A 1,000 W plasma generator of about 7 kg needs an earthed carrier for its modules, 200 a year. From the bench under the middle of its face: M8 studs of 15 mm high feet at x ±68, y 88 and 212; transformer (x -46) and inverter (x 44), both at y 148 on M4 patterns of 44 x 64; a contactor on the left wall at y 83, M4 at heights 30 and 94. A hood, 183 wide inside with its top at 242, is screwed on each side at (y, height) (85, 112), (205, 112), (221, 145) and (221, 220); a front bezel ends at y 64, screwed from below at x ±60, y 56. The rear, at y 233, takes at (x, height) a 60 mm fan (44, 70), C14 inlet (50, 208), supply (40, 150), 25 mm gland (-56, 135), valve (-50, 200), 12 mm socket (-5, 208) and 19.2 x 13 switch (-16, 176).

Floor, two low sides and a full-height rear wall come from one blank of 1.5 mm DC01, laser-cut and folded, so all of it shares one earth stud. The sides stop at 122. Above that the carrier is open, and modules and wiring go in from above and from both sides.

The tall rear wall would be a loose flap once it carries inlet, valve and supply. It therefore has flanges 18 deep at its top and upper sides, which stiffen it and take the hood's rear screws. These flanges are folded first and the wall last, or the press could not reach them.

A tongue 140 wide runs 16 into the bezel and holds its lower screws. Clinch nuts give hood and bezel their threads.

Air enters through thirteen slots in the floor near the front. The fan's slots and ten more behind the transformer are cut into the rear wall.

The model, in build123d:

```python
"""Generator chassis."""

import math
from typing import NamedTuple
from build123d import *

UP = (0, 0, 1)
DOWN = (0, 0, -1)
RIGHT = (1, 0, 0)
LEFT = (-1, 0, 0)
BACK = (0, 1, 0)
BOTH = (-1, 1)
HERE = Location()
CUT = Mode.SUBTRACT
CAP, BUTTON, SUNK, GRUB = "ISO4762", "ISO7380", "ISO10642", "ISO4026"
SCREW_WORD = {CAP: "Cap screw", BUTTON: "Button screw", SUNK: "Countersunk screw", GRUB: "Set screw"}
CLEARANCE = {3: 3.4, 4: 4.5, 5: 5.5, 6: 6.6, 8: 9}
COUNTERBORE = {3: 6.2, 4: 7.8, 5: 9.5, 6: 11}
CLINCH = {3: (4.2, 6.3, 1.5), 4: (5.4, 7.9, 2)}  # shank, body, height


def facing(way, points):
    """Places at the points, with z along way."""
    return [Plane(Vector(p), z_dir=way).location for p in points]


def square(dx, dy, z=0, x=0, y=0):
    """The corners of a hole pattern dx by dy."""
    return [(x + i * dx / 2, y + j * dy / 2, z) for i in BOTH for j in BOTH]


class Screws(NamedTuple):
    """A pattern of like screws; grip runs from the head's seat to the start of the thread."""
    kind: str
    d: int
    length: int
    grip: float
    places: list

    @property
    def name(self):
        return f"{SCREW_WORD[self.kind]} M{self.d}x{self.length}"

    def at(self, *frames):
        return self._replace(places=[frame * place for frame in frames for place in self.places])

    def within(self, frame):
        return self.at(frame.inverse())


SHEET = 1.5
FOOT_H = 15
FLOOR_TOP = FOOT_H + SHEET
SOCKET_D = 12
PANEL_PLAY = 0.3


def rear_wall(x, y, z):
    """A place on a rear wall, z outward and y up."""
    return Plane((x, y, z), x_dir=LEFT, z_dir=BACK).location


INLET_CUT = (27.5, 31.5)  # IEC 60320 C14 inlet with fuse drawer
INLET_SCREWS = Screws(BUTTON, 3, 8, 3 + SHEET, facing(UP, [(x, 0, 3) for x in (-19, 19)]))
FAN_T = 25
FAN_SCREWS = Screws(CAP, 4, 35, SHEET + FAN_T, facing(UP, square(50, 50)))
GLAND_THREAD = 25
BEZEL_D = 64
CASE_W, CASE_TOP, CASE_REAR = 186, 242, 233
CASE_LAP, TONGUE_L, BEZEL_GRIP = (102, 122), 16, 4.4  # the hood laps over the chassis; tongues of both reach into the bezel
CASE_INSIDE = CASE_W / 2 - SHEET
RETURN_L, RETURN_Z = 18, (127, 232)  # the rear wall's side and top flanges
CASE_FEET_AT = facing(DOWN, square(136, 124, FOOT_H, y=150))
TRANSFORMER_AT, INVERTER_AT, CASE_EARTH_AT = Pos(-46, 148, FLOOR_TOP), Pos(44, 148, FLOOR_TOP), Pos(0, 214, FOOT_H)
CONTACTOR_AT = Plane((SHEET - CASE_INSIDE, 83, 62), x_dir=BACK, z_dir=RIGHT).location
CONTACTOR_SCREWS = Screws(BUTTON, 4, 8, 1.5 + SHEET, facing(DOWN, [(0, y, -SHEET) for y in (-32, 32)]))
MODULE_SCREWS = Screws(BUTTON, 4, 8, SHEET, facing(DOWN, square(44, 64, -SHEET)))
CASE_FAN_AT, CASE_INLET_AT, AUXILIARY_AT = rear_wall(44, CASE_REAR, 70), rear_wall(50, CASE_REAR, 208), rear_wall(40, CASE_REAR, 150)
CASE_GLAND_AT, VALVE_AT, CASE_LINK_AT = rear_wall(-56, CASE_REAR, 135), rear_wall(-50, CASE_REAR, 200), rear_wall(-5, CASE_REAR, 208)
CASE_SWITCH_AT, CASE_SWITCH_CUT = rear_wall(-16, CASE_REAR, 176), (19.2, 13)
WALL_SCREWS = Screws(BUTTON, 3, 5, SHEET, facing(UP, [(x, 0, 0) for x in (-14, 14)]))
HOOD_SCREW_PLACES = [(y, sum(CASE_LAP) / 2) for y in (85, 205)] + [(CASE_REAR - 12, z) for z in (145, 220)]
HOOD_SCREWS = {s: Screws(BUTTON, 3, 6, 2 * SHEET, facing((s, 0, 0), [(s * CASE_W / 2, y, z) for y, z in HOOD_SCREW_PLACES])) for s in BOTH}
CHIN_SCREWS = Screws(BUTTON, 3, 8, BEZEL_GRIP, facing(DOWN, [(x, BEZEL_D - TONGUE_L / 2, FLOOR_TOP - BEZEL_GRIP) for x in (-60, 60)]))


def disc(d, z0, z1, mode=Mode.ADD, places=(HERE,)):
    with Locations(*[place * Pos(0, 0, (z0 + z1) / 2) for place in places]):
        Cylinder(d / 2, abs(z1 - z0), mode=mode)


def pad(length, width, r, z0, z1, mode=Mode.ADD, place=HERE):
    """A rectangle with round corners, raised or sunk."""
    with BuildSketch(Plane(place * Pos(0, 0, z0))) as outline:
        RectangleRounded(length, width, r)
    extrude(outline.sketch, z1 - z0, mode=mode)


def holes(places, d, depth):
    disc(d, -depth, 0, CUT, places)


def clearance(row, sink=0, depth=None):
    """Clearance holes for a screw pattern, countersunk or counterbored by sink."""
    holes(row.places, CLEARANCE[row.d], depth or row.grip)
    if sink:
        disc(COUNTERBORE[row.d], 0, sink, CUT, row.places)
    if row.kind == SUNK:
        with Locations(*row.places):
            Cone(row.d / 2, 1.12 * row.d, 0.62 * row.d, align=(Align.CENTER, Align.CENTER, Align.MAX), mode=CUT)


def clinch_holes(row):
    holes(row.places, CLINCH[row.d][0], row.grip)


def folded(plane, corners, thickness, width):
    """Sheet along a middle line, with an inside radius of one thickness at each corner."""
    with BuildSketch(plane) as section:
        with BuildLine():
            FilletPolyline(*corners, radius=1.5 * thickness)
        trace(line_width=thickness)
    extrude(section.sketch, width, dir=plane.z_dir)


def fan_holes(place):
    clearance(FAN_SCREWS.at(place))
    with BuildSketch(Plane(place)) as grille:
        for k in range(-3, 4):
            with Locations((0, 7 * k)):
                SlotOverall(2 * round(math.sqrt(27 ** 2 - (7 * k) ** 2)), 4)
    extrude(grille.sketch, -SHEET, mode=CUT)


def inlet_holes(place):
    pad(*INLET_CUT, 1, -SHEET, 0, CUT, place)
    clearance(INLET_SCREWS.at(place))


side, floor, rear, top = CASE_INSIDE - SHEET / 2, FOOT_H + SHEET / 2, CASE_REAR - SHEET / 2, CASE_LAP[1]
wall_z, eave, half = (FOOT_H + 5, top + 1), CASE_TOP - 1.5 * SHEET - 0.5, side - 4
with BuildPart() as chassis:
    folded(Plane.XZ.offset(5 - CASE_REAR), [(-side, top), (-side, floor), (side, floor), (side, top)], SHEET, CASE_REAR - 5 - BEZEL_D)
    folded(Plane.YZ.offset(5 - side), [(rear - 6, floor), (rear, floor), (rear, floor + 8)], SHEET, 2 * side - 10)
    pad(2 * CASE_INSIDE - 1, wall_z[1] - wall_z[0], 3, -SHEET, 0, place=rear_wall(0, CASE_REAR, sum(wall_z) / 2))
    folded(Plane.YZ.offset(-half), [(rear, top), (rear, eave), (CASE_REAR - RETURN_L, eave)], SHEET, 2 * half)
    folded(Plane.XY.offset(RETURN_Z[0]), [(-side, CASE_REAR - RETURN_L), (-side, rear), (side, rear), (side, CASE_REAR - RETURN_L)], SHEET, RETURN_Z[1] - RETURN_Z[0])
    pad(140, 2 * TONGUE_L, 3, FOOT_H, FLOOR_TOP, place=Pos(0, BEZEL_D))
    holes(CASE_FEET_AT, CLEARANCE[8], SHEET)
    disc(4, 0, SHEET, CUT, [CASE_EARTH_AT])
    with BuildSketch(Pos(0, BEZEL_D + 25, FOOT_H)):  # air inlet
        with GridLocations(8, 0, 13, 1):
            SlotOverall(20, 5, rotation=90)
    extrude(amount=SHEET, mode=CUT)
    for row in (MODULE_SCREWS.at(TRANSFORMER_AT, INVERTER_AT), WALL_SCREWS.at(AUXILIARY_AT, VALVE_AT), CONTACTOR_SCREWS.at(CONTACTOR_AT)):
        clearance(row)
    for row in (*HOOD_SCREWS.values(), CHIN_SCREWS):
        clinch_holes(row)
    fan_holes(CASE_FAN_AT)
    with BuildSketch(Plane(rear_wall(TRANSFORMER_AT.position.X, CASE_REAR, CASE_FAN_AT.position.Z))):  # air for the transformer
        with GridLocations(0, 7, 1, 10):
            SlotOverall(56, 4)
    extrude(amount=-SHEET, mode=CUT)
    inlet_holes(CASE_INLET_AT)
    pad(*CASE_SWITCH_CUT, 0.5, -SHEET, 0, CUT, CASE_SWITCH_AT)
    holes([CASE_GLAND_AT], GLAND_THREAD + PANEL_PLAY, SHEET)
    holes([CASE_LINK_AT, VALVE_AT], SOCKET_D + PANEL_PLAY, SHEET)

result = chassis.part
```
